- Job: close the open side of a belt housing next to a robot's elbow, and come off when the belt's tension is measured.
- Housing: 84 mm wide and 107 long, corners of 3 mm at its outer end. The inner end stands against the elbow.
- Opening: 54 × 84 mm, from 13 to 97 mm from the outer end.
- Four M3 threads, 6.5 mm deep, at 25 and 93 mm from the outer end and 31 mm either side of the middle.
- The forearm's root turns close by, starting 9 mm from the housing's face.
- No load but handling; coolant mist outside. The joint is closed with sealant.
- 400 a year.

This is a plain cover, so it is laser cut from steel sheet, countersunk and powder coated. It is as wide as the housing, 84 mm, but 106 mm long: the missing millimetre keeps it from fouling the elbow when it is laid on.

It is 3 mm thick. The countersinks for M3 screws go 1.75 mm deep, which leaves 1.25 mm of straight hole under each head. That also makes it stiff enough to spread sealant evenly between screws 68 mm apart. With flush heads it takes 3 of the 9 mm up to the turning forearm, and nothing stands proud to catch chips.

Four screws are enough, since they only hold the joint shut and should be quick to undo.

The model, in build123d:

```python
"""Belt lid. Comes off to lay the belt on its pulley and to measure its tension.

The housing's outer end lies at y = -165, its middle at x = 0 and its face at z = 0.
"""

import math
from build123d import *

ADD = Mode.ADD
CUT = Mode.SUBTRACT
CLEAR = {3: 3.4, 4: 4.5, 5: 5.5, 6: 6.6, 8: 9, 10: 11}
BULKHEAD_HALF = 58
TRAY_HALF = 42
TRAY_END = -165
TRAY_LID_T = 3
TRAY_LID_Y = 31
TRAY_LID_Z = (-72, -140)


def tan(degrees):
    return math.tan(math.radians(degrees))


def corners(w, h, x=0, y=0):
    return [(x + a * w / 2, y + b * h / 2) for a, b in ((1, 1), (-1, 1), (-1, -1), (1, -1))]


def outline(points):
    """A closed outline through (x, y), or (x, y, corner radius)."""
    area = sum(a[0] * b[1] - a[1] * b[0] for a, b in zip(points, [*points[1:], points[0]]))
    with BuildSketch(mode=Mode.PRIVATE) as sketch:
        Polygon(*[p[:2] for p in (points if area > 0 else points[::-1])], align=None)
        for x, y, r in (p for p in points if len(p) > 2):
            fillet(sketch.vertices().sort_by_distance((x, y, 0))[0], r)
    return sketch.sketch


def rectangle(w, h, r=0, x=0, y=0):
    return outline([(*p, r) if r else p for p in corners(w, h, x, y)])


def slab(sketch, z0, z1, plane=Plane.XY, mode=ADD, draft=0):
    """Extrudes a sketch from z0 to z1 of the plane; it narrows by the draft on the way."""
    if draft:
        face = sketch.face()
        narrow = Face(face.outer_wire().offset_2d(-abs(z1 - z0) * tan(draft), kind=Kind.INTERSECTION))
        return loft([plane.offset(z0) * face, plane.offset(z1) * narrow], ruled=True, mode=mode)
    return extrude(plane.offset(z0) * sketch, abs(z1 - z0), dir=plane.z_dir * (1 if z1 > z0 else -1), mode=mode)


def turned(profile, plane=Plane.XY, mode=ADD):
    """Revolves a profile of (radius, z) about the plane's z axis."""
    return revolve(plane.location * (Plane.XZ * outline(profile)), Axis(plane.origin, plane.z_dir), mode=mode)


def facing(origin, z_dir, x_dir=None):
    return Plane(origin, x_dir or ((0, 1, 0) if abs(z_dir[0]) > 0.5 else (1, 0, 0)), z_dir)


COUNTERSINK = 6.9


def countersunk(plane, deep):
    """A hole for a countersunk M3 screw, along the plane's z axis."""
    r, sink = CLEAR[3] / 2, COUNTERSINK / 2
    turned([(0, -1), (sink + 1, -1), (r, sink - r), (r, deep), (0, deep)], plane, CUT)


TRAY_LONG = -TRAY_END - BULKHEAD_HALF
TRAY_LID_SPOTS = [(side * TRAY_LID_Y, z) for side in (1, -1) for z in TRAY_LID_Z]

with BuildPart() as plate:
    slab(rectangle(2 * TRAY_HALF, TRAY_LONG - 1, 3, 0, TRAY_END + (TRAY_LONG - 1) / 2), 0, TRAY_LID_T)
    for spot in TRAY_LID_SPOTS:
        countersunk(facing((*spot, TRAY_LID_T), (0, 0, -1)), TRAY_LID_T)

result = plate.part
```
